A lift cylinder pushes a carriage upward through a shelf that sticks out behind a cross plate. Two brackets under the shelf, one each side of the cylinder, must stop it from bending up. Please design that bracket; we need 80 a year.

Take the corner between the shelf's underside and the cross plate's rear face as datum. The cross plate runs 300 mm down from it. The cylinder's axis is 158.5 mm behind it and pushes with up to 134 kN. Its flange lies against the shelf's underside and reaches 108 mm either side of the middle; the carriage's side walls stand at 171.5 mm. The shelf extends 233 mm behind the datum and narrows to 125 mm half width at its end. A turntable lies 309 mm below.

If the two brackets carried all of the push alone, the moment at the cross plate would be 134 kN × 158.5 mm = 21 kN·m. A triangular plate 200 mm deep and 15 mm thick has a modulus of 100,000 mm³ at its root, so the pair sees 106 MPa. The shelf's own welds to the carriage lower that further.

I cut it by laser from S355 and weld it along both legs. The legs are 200 mm long, so the rear one passes the cylinder's axis and supports the shelf beyond the load. Both tips are cut off square at 20 mm, because a feather edge would burn away in welding. At 15 mm thick it fits upright between the flange and the shelf's narrowing edge, with room for a weld on its outer side.

CAD program (CadQuery, mm):

```python
"""Shelf gusset."""

import cadquery as cq

THIN_PLATE = 15

result = (
    cq.Workplane("XY")
    .polyline([(0, 0), (0, -200), (20, -200), (200, -20), (200, 0)])
    .close()
    .extrude(THIN_PLATE)
)
```
